Cover the tail of the grip motor where it stands out of a prosthetic hand's palm plate, under a tight silicone glove. From the plate's outer face the motor rises 11.5 mm; it is 19 mm across, and its bare solder tags reach 10.9 mm from its axis. The plate is 3 mm thick with a 25 mm hole on the same axis, and the cover may stand up to 15 mm high and 30 mm across; 500 a year.

Bare tags next to metal set the bore. At 23 mm it leaves just under 0.6 mm of air round them. The inside is 11.8 mm high over the plate, which clears the motor's tail by 0.3 mm.

Everything is round on one axis, so the cap is turned from 6061 bar and anodised black. It needs no screws. A spigot 3 mm long and 25.06 mm across presses into the plate's hole, and the 26 mm body above it forms the shoulder that sets the depth.

The side wall is 1.5 mm and the top 1.2 mm, for a total height of 13 mm. The glove is dragged over this edge and then lies on it, so the rim is rounded to 2.5 mm. About 0.9 mm of metal remains at the inner corner.

The model, in OpenSCAD:

```openscad
// Motor cap.

$fn = 96;

PRESS = 0.03;
EDGE = 0.3;  // lead-in and edge break
PLATE_T = 3;

// spigot, and a bore that clears the motor's bare tags
CAP_D = 26;
CAP_HEIGHT = 13;
CAP_SPIGOT = 25;
CAP_BORE = 23;

CAP_ROUND = 2.5;
CAP_TOP = 1.2;

module half_section() {
    bore_r = CAP_BORE / 2;
    spigot_r = CAP_SPIGOT / 2 + PRESS;
    cap_r = CAP_D / 2;

    polygon(concat(
        [
            [0, CAP_HEIGHT - CAP_TOP],
            [bore_r, CAP_HEIGHT - CAP_TOP],
            [bore_r, -PLATE_T + EDGE],
            [bore_r + EDGE, -PLATE_T],
            [spigot_r - EDGE, -PLATE_T],
            [spigot_r, -PLATE_T + EDGE],
            [spigot_r, 0],
            [cap_r, 0]
        ],
        [
            for (a = [0 : 360 / $fn : 90])
                [cap_r - CAP_ROUND + CAP_ROUND * cos(a),
                 CAP_HEIGHT - CAP_ROUND + CAP_ROUND * sin(a)]
        ],
        [[0, CAP_HEIGHT]]
    ));
}

module cap() {
    rotate_extrude()
        half_section();
}

cap();
```
